This part holds a vacuum pump's motor and upper bearing inside its bell-shaped rotor. Heights count from the base's underside.

- Base: recess 62 mm across, 5 mm deep, then a 44 mm bore with a 7 mm wide notch at the front, where the leads pass; four M3 threads on a 51 mm circle at 45°. The part enters from below, wired.
- Lower bearing carrier: 36 mm spigot up to 17 mm; four M3 screws on the same circle at 0°.
- Motor core: 35.9 mm across, from 39 to 59 mm, bonded; end turns 31 mm across, 9 mm long.
- Leads: at 23 mm, front, through a grommet for a 5 mm hole in a 1.5 mm wall, head 8 × 1.5 mm.
- Upper bearing holder: 25.3 mm across, 9 mm long, floating with 0.1 mm radial room under a 1 mm pad. A retainer at 84 mm takes three M3 screws on a 35 mm circle.
- Spindle: 16.6 mm across, enters from above.
- Rotor: 47 mm bore above 75 mm; its skirt has a 0.3 mm running gap.

Motor heat leaves through the base. 600 a year.

The rotor's 47 mm bore outside and the 36 mm motor inside leave little room for this tube. At 44 mm outside it has a 4 mm wall and clears the rotor by 1.5 mm. I turn it from 6061-T6, which carries motor heat to the base about ten times better than stainless steel.

A 60 mm flange, 5 mm thick, sits flush in the base's recess. The 44 mm register centres the housing, and the bearing seat is held within 0.03 mm of it, because the skirt's gap is only 0.3 mm.

The core stops against a shoulder at 59 mm. Above that the bore is 33 mm, 1 mm clear of the end turns. A ledge with a 20 mm eye lets the spindle through. The 25.5 mm bearing seat above it is 10.75 mm deep, so the holder floats 0.75 mm off the ledge.

At the lead hole, a flat seat leaves 1.5 mm of wall and sinks the grommet 1 mm below the outside, so it passes the base's bore. A second 5 mm hole at the back lets the motor breathe.

The model, in build123d:

```python
"""Motor housing, with z = 0 at the base's underside. Heights in the pump count from the cover's underside, 14 mm lower."""

import math
from build123d import *

EDGE = 0.5  # usual chamfer
REGISTER = 0.02
CLEAR = {2.5: 2.9, 3: 3.4, 4: 4.5, 5: 5.5}
PITCH = {2: 0.4, 2.5: 0.45, 3: 0.5, 4: 0.7, 5: 0.8, 6: 1}
COVER_H = 14
GAP = 0.75
HOUSING_D, HOUSING_FLANGE_D, HOUSING_FLANGE_T, HOUSING_PCD = 44, 60, 5, 51
WINDOW_D, WINDOW_Z, LEDGE_T, LEDGE_EYE = 5, 37, 2.5, 20
LOWER_W = 6
LOWER_Z = 22
UPPER_W = 5
UPPER_Z = 90
HOLDER_LIP = 2
HOLDER_SEAT = 25.5
DAMPER_W = 2
DAMPER_SPAN = 4
DAMPER_LAND = 1.5
PAD_T = 1
WAVE_H = 3
SHIM_T = 0.5
RETAINER_PCD = 35
RETAINER_TAP = 6.5
CORE_D = 36
CORE_Z = 53
CORE_L = 20
END_TURN_D = 31
BUSH_T = 1.5
BUSH_SINK_D = 10
SHIM_Z = LOWER_Z - SHIM_T
HUB_Z = UPPER_Z + UPPER_W
WAVE_Z = SHIM_Z - WAVE_H
LOWER_HOLDER_Z, UPPER_HOLDER_TOP = WAVE_Z - HOLDER_LIP, HUB_Z + HOLDER_LIP
HOUSING_TOP = UPPER_HOLDER_TOP + PAD_T
LOWER_DAMPERS, UPPER_DAMPERS = ((balls - DAMPER_SPAN / 2, balls + DAMPER_SPAN / 2) for balls in (LOWER_Z + LOWER_W / 2 - LOWER_HOLDER_Z, HOLDER_LIP + UPPER_W / 2))
LOWER_HOLDER_L, UPPER_HOLDER_L = (dampers[1] + DAMPER_W / 2 + DAMPER_LAND for dampers in (LOWER_DAMPERS, UPPER_DAMPERS))
LEDGE_Z = UPPER_HOLDER_TOP - UPPER_HOLDER_L - GAP
BUSH_R = CORE_D / 2 + BUSH_T
BUSH_SEAT = Plane((0, -BUSH_R, WINDOW_Z - COVER_H), (1, 0, 0), (0, -1, 0))  # on the motor housing
ON_FLOOR = (Align.CENTER, Align.CENTER, Align.MIN)


def bolt_circle(pcd, count=4, start=45):
    turns = [math.radians(start + 360 * i / count) for i in range(count)]
    return [(pcd / 2 * math.cos(a), pcd / 2 * math.sin(a)) for a in turns]


HOUSING_AT = bolt_circle(HOUSING_PCD)
RETAINER_AT = bolt_circle(RETAINER_PCD, 3, 90)
CARRIER_AT = bolt_circle(HOUSING_PCD, 4, 0)


def above(datum, *corners):
    """Corners (diameter, height in the pump, chamfer if any), measured from a piece's own end face."""
    return [(d, z - datum, *size) for d, z, *size in corners]


def turned(corners):
    """The revolve of corners (diameter, z, chamfer if any)."""
    with BuildPart() as body:
        with BuildSketch(Plane.XZ) as half:
            Polygon(*[(c[0] / 2, c[1]) for c in corners], align=None)
            for d, z, size in (c for c in corners if len(c) == 3):
                chamfer(half.vertices().sort_by_distance((d / 2, z, 0))[0], size)
        revolve(axis=Axis.Z)
    return body.part


def blind_hole(d, deep, core, further):
    """A tapped or reamed hole below z = 0, whose core is drilled further."""
    floor = -deep - further
    return turned([(0, 0), (0, floor - 0.18 * core), (core, floor), (core, -deep), (d, -deep), (d, 0)])


def tapped(d, deep):
    return blind_hole(d, deep, d - PITCH[d], 3 * PITCH[d])


HOUSING_OUT = above(COVER_H, (HOUSING_FLANGE_D, COVER_H, EDGE), (HOUSING_FLANGE_D, COVER_H + HOUSING_FLANGE_T, EDGE),
                    (HOUSING_D - REGISTER, COVER_H + HOUSING_FLANGE_T), (HOUSING_D - REGISTER, HOUSING_TOP, EDGE))
HOUSING_IN = above(COVER_H, (CORE_D, COVER_H, EDGE), (CORE_D, CORE_Z + CORE_L), (END_TURN_D + 2, CORE_Z + CORE_L), (END_TURN_D + 2, LEDGE_Z - LEDGE_T),
                   (LEDGE_EYE, LEDGE_Z - LEDGE_T), (LEDGE_EYE, LEDGE_Z), (HOLDER_SEAT, LEDGE_Z), (HOLDER_SEAT, HOUSING_TOP - 1), (HOLDER_SEAT + 1, HOUSING_TOP))

with BuildPart() as housing:
    add(turned(HOUSING_OUT + HOUSING_IN[::-1]))
    with Locations(*HOUSING_AT):
        Hole(CLEAR[3] / 2)
    with Locations(*CARRIER_AT):
        Hole(3 / 2)
    with Locations((0, 0, HOUSING_TOP - COVER_H)), Locations(*RETAINER_AT):
        add(tapped(3, RETAINER_TAP), mode=Mode.SUBTRACT)
    with Locations(Plane.XZ), Locations((0, WINDOW_Z - COVER_H)):
        Hole(WINDOW_D / 2)  # the leads leave at the front, the motor breathes at the back
    with Locations(BUSH_SEAT):
        Cylinder(BUSH_SINK_D / 2, HOUSING_D / 2, align=ON_FLOOR, mode=Mode.SUBTRACT)

result = housing.part
```
